In a stacker's lifting gear each chain runs over a sheave, 56 mm wide, that turns on a fixed 25 mm pin. It has a double-row ball bearing at each end, 25 × 62 × 25.4 mm, pressed in flush with the end face against an inner shoulder of 55 mm bore. The inner rings are loose on the pin and some 36.8 mm across.

Design the ring that sits between the two inner rings, so that neither can creep toward the other. The chain may push the sheave sideways with about 0.5 kN. The ring is closed in for life. Two per truck, 300 a year.

The length follows from the sheave: 56 − 2 × 25.4 = 5.2 mm. It must match the shoulder between the outer rings; a longer ring would push the inner rings apart and load the balls, and a shorter one would let them creep.

The outside is free between the pin and the rings' 36.8 mm. I take 32 mm: the wall of 3.35 mm is easy to turn, and the ring stays clear of the bearings' seals and of the sheave's 55 mm bore, which turns round it. The bore is 25.3 mm, so it slips over the pin without locating on it.

The end face has 300 mm², so 0.5 kN is under 2 MPa. Free-cutting steel bar, turned, faced and parted off, gives the two parallel faces that matter here.

CAD program (FreeCAD, mm):

```python
"""Sheave spacer."""

import FreeCAD as App
import Part
from FreeCAD import Vector

SPACER_PLAY, SPACER_WALL = 0.3, 3.5
SHEAVE_W = 56
SHEAVE_BEARING = (25, 62, 25.4)


def sleeve(inside, outside, length):
    tube = Part.makeCylinder(outside / 2, length)
    return tube.cut(Part.makeCylinder(inside / 2, length + 2, Vector(0, 0, -1)))


shaft = SHEAVE_BEARING[0]
length = SHEAVE_W - 2 * SHEAVE_BEARING[2]

result = sleeve(shaft + SPACER_PLAY, shaft + 2 * SPACER_WALL, length)
Part.show(result)
```
